- Carries a wet cleaning disc and turns it from a planetary gearbox above.
- Heights are above the glass, all on one axis.
- Runs in two bronze bushes with 8.00 mm bores, between z = 12.3 and 22.6.
- Top: a carrier plate, z = 22.7 to 25.8, with a hexagonal hole 10.15 mm across flats. Its gears start at z = 25.9.
- Also at the top: a 3 mm steel pin on the axis, whose lower end is at z = 21.8, must stand firm.
- Bottom: a hub, z = 7.5 to 12, with a hexagonal hole 6.46 mm across flats. An M3 x 10 screw enters from below, its head seated at z = 5.7.
- Torque: 1.5 N m rated, 3 N m peak, reversing often. Thrust: 34 N upward from the hub.
- Damp from below.
- 120,000 a year.

Damp calls for stainless steel, and at 120,000 a year heading from wire forms both hexagons without cutting them. Only the journal is ground, to 7.96 mm, for 0.04 mm of play in the bushes.

The lower hexagon is 6.5 mm across flats, a 0.04 mm press in the hub, so nothing rocks as the drive reverses. It is the weakest section: 3,000 N mm over about 50 mm³ gives 60 MPa, well within 304. Its corners lie inside the journal's diameter, so the shaft passes the bushes from above. The step up to the journal stops the hub.

The head is 10 mm across flats and as thick as the carrier. It has 0.075 mm a side for adhesive, so the carrier can be centred on the ground journal while it sets.

An M3 thread comes from below and a 2.98 mm press seat for the pin from above. About 1.5 mm of solid metal stays between them.

The model, in CadQuery:

```python
"""Output shaft."""

import math
import cadquery as cq

RUN = 0.04
PIN_PRESS = 0.02
SHAFT_D, SHAFT_HEX, SHAFT_HEAD, SHAFT_END_Z = 8, 6.5, 10, 7.7
HUB_Z = (7.5, 12)
CARRIER_Z = (22.7, 25.8)
SUN_PIN = (3, 20)


def turned(*points):
    """A section of (radius, z) corners, revolved about z."""
    return cq.Workplane("XZ").polyline(points).close().revolve(360, (0, 0), (0, 1))


SHAFT_THREAD_L, SHAFT_DRILL_L, SHAFT_PILOT_L, SHAFT_PILOT_CONE, SHAFT_LEAD_IN = 9, 10.2, 4.8, 0.87, 0.8

r, (under, top) = (SHAFT_D - RUN) / 2, CARRIER_Z
corner = SHAFT_HEX / math.sqrt(3)
shaft = (
    cq.Workplane("XY", origin=(0, 0, SHAFT_END_Z))
    .polygon(6, 2 * corner)
    .extrude(HUB_Z[1] - SHAFT_END_Z)
    .cut(turned((corner - SHAFT_LEAD_IN, SHAFT_END_Z), (corner + 1, SHAFT_END_Z), (corner + 1, SHAFT_END_Z + SHAFT_LEAD_IN + 1)))
    .union(cq.Workplane("XY", origin=(0, 0, HUB_Z[1])).circle(r).extrude(under - HUB_Z[1]))
    .union(cq.Workplane("XY", origin=(0, 0, under)).polygon(6, 2 * SHAFT_HEAD / math.sqrt(3)).extrude(top - under))
)

# M3 for the screw from below, seat for the pin on the axis
thread, drilled, pilot = SHAFT_END_Z + SHAFT_THREAD_L, SHAFT_END_Z + SHAFT_DRILL_L, (SUN_PIN[0] - PIN_PRESS) / 2
shaft = shaft.cut(
    turned((0, SHAFT_END_Z), (1.75, SHAFT_END_Z), (1.5, SHAFT_END_Z + 0.25), (1.5, thread), (1.25, thread), (1.25, drilled), (0, drilled + 0.75))
).cut(
    turned((0, top), (0, top - SHAFT_PILOT_L - SHAFT_PILOT_CONE), (pilot, top - SHAFT_PILOT_L), (pilot, top - 0.3), (pilot + 0.3, top))
)

result = shaft
```
